Beside a robot's lifting camera mast stands a flat upright duct that guides a sliding bar, which keeps the camera head from turning, and hides the head's cable; this is one of its two side walls, 400 a year. Heights are above the base plate it stands on and depths forward of the duct's back: M4 threads wait in a removable back cover at depth 16, heights 148, 286, 424 and 562, in a cable clamp at depths 33 and 46, height 352, and in the bar's guide at depths 62 and 116, height 600. The guide itself reaches 122 forward, the back cover ends at 592, the lowered head hangs down to 625, and the guide may push sideways with 100 N in rain and spray.

The loads are small and the wall is flat, so 2 mm DC01 sheet cut by laser is enough. It is welded to the base plate and to the duct's front, then painted with them, because bare DC01 rusts in rain and spray.

For most of its height the wall is 114 mm deep. Above 468 mm its front edge leans out to 130 mm at the top, because the guide's front screw, at depth 116, would otherwise lie off the sheet. The top ends at 620 mm, 5 mm under the lowered head. At the back it drops to 592 mm, level with the cover.

Eight plain 4.5 mm holes take the M4 screws from outside. None is countersunk, so the same piece serves as left or right wall. After cutting, its edges are deburred, because hands reach in for the cable.

The model, in CadQuery:

```python
"""Duct side, drawn from the robot's origin: X runs aft, with the duct's back at 486, and Y runs up, with the top of the base plate at 448."""

import cadquery as cq

DECK_Z = 450
SKIN_T = 2
FOOT_Z = DECK_Z - SKIN_T
DUCT_Y = (372, 486)
DUCT_TOP = 1068
DUCT_KNEE = 916
DUCT_FLARE = 16
DUCT_SCREW_Z = (596, 734, 872, 1010)
BAR_Y = 397
GUIDE_Z = 1048

DUCT_FRONT = [(DUCT_Y[0] - DUCT_FLARE, DUCT_TOP), (DUCT_Y[0], DUCT_KNEE), (DUCT_Y[0], FOOT_Z)]
DUCT_SCREW_Y = DUCT_Y[1] - 16
DUCT_BACK_TOP = DUCT_TOP - 28
GUIDE_SCREWS = [(BAR_Y + s * 27, GUIDE_Z) for s in (1, -1)]
CLAMP_Z = 800
CLAMP_SCREWS = [(y, CLAMP_Z) for y in (440, 453)]

DUCT_BACK = [(DUCT_Y[1], DUCT_BACK_TOP), (DUCT_Y[1] - 36, DUCT_BACK_TOP), (DUCT_Y[1] - 76, DUCT_TOP)]

side = (
    cq.Workplane("XY")
    .polyline([*DUCT_FRONT, (DUCT_Y[1], FOOT_Z), *DUCT_BACK])
    .close()
    .extrude(SKIN_T)
)
for (x, y), radius in zip(DUCT_BACK, (3, 10, 10)):
    side = side.edges(cq.selectors.NearestToPointSelector((x, y, SKIN_T / 2))).fillet(radius)

side = (
    side.faces(">Z")
    .workplane(origin=(0, 0, 0))
    .pushPoints([*[(DUCT_SCREW_Y, z) for z in DUCT_SCREW_Z], *GUIDE_SCREWS, *CLAMP_SCREWS])
    .hole(4.5)
)

result = side
```
